At the top of each push rod in a robot's wrist, this pin joins the rod's forked eye to a 4 mm thick cross-shaft and lets the rod rock from -42° to 22°, with a pull or push of up to 456 N. The eye is 7 mm wide over its cheeks, with a 4.1 mm slot, 2 mm holes and a flat 4.2 mm across round each hole; the shaft's hole is 2.06 mm and must turn freely on the pin, which has to stay put in the eye without any lock that could work loose. It runs greased, in dry halls, and 100 are needed a year.

Shear is no problem here: 456 N over two sections of 3.2 mm² make 71 MPa. Bending counts. Taken as a simple beam between the cheeks, the pin sees about 405 N mm, or 500 MPa. That rules out a soft free-cutting steel, so it is turned from 42CrMo4 and blackened. The bar must be quenched and tempered, to a yield point of 900 MPa; soft-annealed, the same steel yields at about 400 MPa and the pin would bend.

The shank is 2.02 mm across. It presses into the eye's 2 mm holes and still has 0.04 mm of play in the shaft, so the turning happens there and the pin needs no clip or glue. It is 7 mm long and ends flush with the far cheek, with a 0.2 mm chamfer to start it.

A head 3.8 mm across and 0.5 mm thick stops it at the right depth. It lies wholly on the eye's flat.

CAD program (CadQuery, mm):

```python
"""Eye pin. Its origin is under the head."""

import cadquery as cq

SMALL_PIN = 2
PIN_PRESS = 0.02
EYE_PIN = (3.8, 0.5)
EYE_T = 7

r, (head, high) = (SMALL_PIN + PIN_PRESS) / 2, EYE_PIN

result = (
    cq.Workplane("XY")
    .circle(head / 2)
    .extrude(high)
    .faces("<Z")
    .workplane(origin=(0, 0, 0))
    .circle(r)
    .extrude(EYE_T)
    .faces("<Z")
    .chamfer(0.2)
)
```
